Four posts hold the cap of a guard over a rope drum. Two drums per machine make 80 posts a year.

Heights are from the top of the drum's mounting plate.
- The plate is 10 mm thick, with M5 threads right through, on a 62 mm radius round the drum.
- A nylon rope keeper lies on the plate. Its 3 mm foot has 5.5 mm holes over the threads, and the posts must hold it down. Its wall reaches out to a 49.5 mm radius.
- Limit switches 8 mm high hang under the cap. They sense a pin whose top is at 50 mm, from at most 2 mm away.
- The cap is 5 mm thick and comes off for threading rope, by M5 screws 12 mm long.
- The posts carry only cap and switches, no rope force.

The switches set the length. With the pin's top at 50 mm, a 1 mm sensing gap and an 8 mm switch, the cap's underside belongs at 59 mm. Less the keeper's 3 mm foot, the post is 56 mm long.

The lower end is an M5 stud, 12 mm long: 3 mm pass the keeper and 9 mm engage the plate, without standing out below. A 1.5 mm relief behind the thread lets the shoulder seat squarely. The body is 10 mm across, so that shoulder covers the 5.5 mm hole and clamps the keeper with no extra screw.

The upper end is tapped M5, 11 mm deep, while the cap's screw enters only 7 mm. That depth alone doesn't stop the round post from turning out with the cap's screw. So the stud goes in with medium thread locker, tightened by a spare M5 screw and lock nut in the upper hole, and the cap's screws go in dry. Once the locker has cured, the cap can come off and leave post and keeper in place.

The load is small, so 6061 bar does. Both ends are turned, the tapped one first.

The part in CadQuery (millimetres):

```python
"""Guard post. An M5 stud below, an M5 hole above; z = 0 is the shoulder, on the keeper's foot, 3 above the plate's top."""

import cadquery as cq

STANDOFF_THREAD_L, STANDOFF_RELIEF = 11, (1.9, 1.5)
STANDOFF_D = 10
STANDOFF_L = 56
STANDOFF_STUD = 12

r, (core, relief) = STANDOFF_D / 2, STANDOFF_RELIEF

result = (
    cq.Workplane("XZ")
    .polyline([
        (0, -STANDOFF_STUD),
        (2, -STANDOFF_STUD),
        (2.5, 0.5 - STANDOFF_STUD),
        (2.5, -relief),
        (core, -relief),
        (core, 0),
        (r, 0),
        (r, STANDOFF_L - 0.5),
        (r - 0.5, STANDOFF_L),
        (2.5, STANDOFF_L),
        (2.5, STANDOFF_L - STANDOFF_THREAD_L),
        (0, STANDOFF_L - STANDOFF_THREAD_L),
    ])
    .close()
    .revolve(360, (0, 0, 0), (0, 1, 0))
)
```
